A white table-top toy has a dark line round its front half where the upper shell meets the lower; this part is that line, and it keeps the two shells in register. Measured from the toy's middle and the table, the lower shell ends 22 mm up and the upper starts at 24.3 mm, both with 1.8 mm walls. The outline there is 79.6 mm wide, with its front 39.1 mm ahead, bowed back 5 mm toward corners of 11.5 mm radius. Behind the middle the lower shell goes on up to 52 mm, and the upper shell's side edges end about 0.15 mm ahead of it.

Inside, 7.5 mm posts stand 33.8 mm to each side and 21 mm ahead, tied to the lower wall by ribs up to 22 mm. Tyres of 30.5 mm diameter fill the space from 31 to 36.5 mm out, on an axle 12 mm behind the middle and 15 mm up. The upper shell has a gate stub at its front, within 6 mm of the middle. Screws of 2.2 mm clamp the shells, through 2.5 mm holes in the posts and in lugs of the upper shell; 60,000 are needed a year.

The part has to show a clean line and stop either shell from sliding inward or outward. I mould it in dark ABS as an open hoop that ends in the middle of each side. The visible ring is 2.3 mm high, filling the seam, and sits 0.1 mm inside the lower shell's outline so that it never stands proud of that shell. At the front corners the upper shell's edge is drawn in further, and there the ring shows about 0.4 mm beyond it.

Behind it a 1.2 mm web reaches 1.8 mm up and down, 0.25 mm inside the lower wall and 0.3 to 0.5 mm inside the upper at the seam. Its two sides keep the shells within about 0.5 mm of each other across the toy. Fore and aft the band does not register them: nothing stands outside the walls, and the hoop has no rear. Backward, the upper shell's side edges meet the lower shell's rear half after about 0.15 mm, before its front wall reaches the web. Forward, the upper shell can slide off the web. There the clamping screws alone, with 0.15 mm of play in each of the two holes, would let the shells shift by 0.3 mm. So I ask the lower shell's designer for a spigot round the screw hole on top of each post, 4 mm in diameter and 0.8 mm high, and the upper shell's designer for a recess to take it under each lug, 0.9 mm deep, which leaves 1.3 mm of the lug's 2.2 mm. The recess measures 4.2 mm fore and aft, so the spigots stop the shells after 0.1 mm either way, before those side edges touch. Across the toy it measures 4.8 mm, so that the spigots still fit if the two shells shrink differently; in that direction the screws stop the shells after 0.3 mm, before the spigots or the web do. The band needs no change for this. At the front corners the web would hit the ribs of the posts, so I leave it out there and thin the ring to 1.9 mm to pass the posts. Near its ends the web stops and 1.7 mm of ring remains, 1.5 mm clear of the tyres. A shallow recess at the front middle takes the gate stub.

The part in CadQuery (millimetres):

```python
"""Band."""

import cadquery as cq

WALL = 1.8
GATE_POCKET = 0.6  # room for the stub of a gate
BAND_Z, BAND_H, BAND_LIP, BAND_WEB = 22, 2.3, 1.8, 1.2
TOWER_Z = BAND_Z + BAND_H
BASE_ROW = (39.8, -39.1, 40.2)
BASE_BOW, BASE_CORNER = 5, 11.5
FRONT_POST = (33.8, -21)
TYRE_D = 30
AXLE = (12, TYRE_D / 2)
CASTOR_Y = -30.9


def pad(z, us, vs, height):
    """Feature: a rectangle, extruded."""
    return (
        cq.Workplane("XY", origin=(sum(us) / 2, sum(vs) / 2, z))
        .rect(abs(us[1] - us[0]), abs(vs[1] - vs[0]))
        .extrude(height)
    )


def base_slab(z, height, half, front, back, inset=0):
    """A level slab of the base: bowed in front, with round corners."""
    x, corner = half - inset, front + inset + BASE_BOW * ((half - inset) / half) ** 2
    return (
        cq.Workplane("XY", origin=(0, 0, z))
        .moveTo(-x, corner)
        .threePointArc((0, front + inset), (x, corner))
        .lineTo(x, back - inset)
        .lineTo(-x, back - inset)
        .close()
        .extrude(height)
        .edges("|Z")
        .fillet(BASE_CORNER - inset)
    )


row = BASE_ROW
web_in = WALL + 0.25 + BAND_WEB
web_z, web_h = BAND_Z - BAND_LIP, BAND_H + 2 * BAND_LIP
band = (
    base_slab(web_z, web_h, *row, WALL + 0.25)  # web inside both shells
    .union(base_slab(BAND_Z, BAND_H, *row, 0.1))
    .cut(base_slab(web_z, web_h, *row, web_in))
    .cut(pad(web_z - 1, (-45, 45), (-GATE_POCKET, 45), web_h + 2))
)
for way in (-1, 1):  # the web is left out at the corners, and the band goes round the posts and past the tyres
    for z in (BAND_Z - BAND_LIP, TOWER_Z):
        band = band.cut(pad(z, (way * 27, way * 45), (-45, FRONT_POST[1] + 7), BAND_LIP))
    band = band.cut(
        pad(BAND_Z, (way * 30, way * (row[0] - WALL - 0.2)), (FRONT_POST[1] - 4, FRONT_POST[1] + 4), BAND_H)
    )
    band = band.cut(
        pad(web_z, (way * 30, way * (row[0] - WALL)), (AXLE[0] - TYRE_D / 2 - 0.5, 0), web_h)
    )
band = band.cut(
    pad(TOWER_Z - GATE_POCKET, (-6, 6), (row[1] + 0.7, CASTOR_Y), GATE_POCKET + BAND_LIP)
)  # under the tower's gate

result = band
```
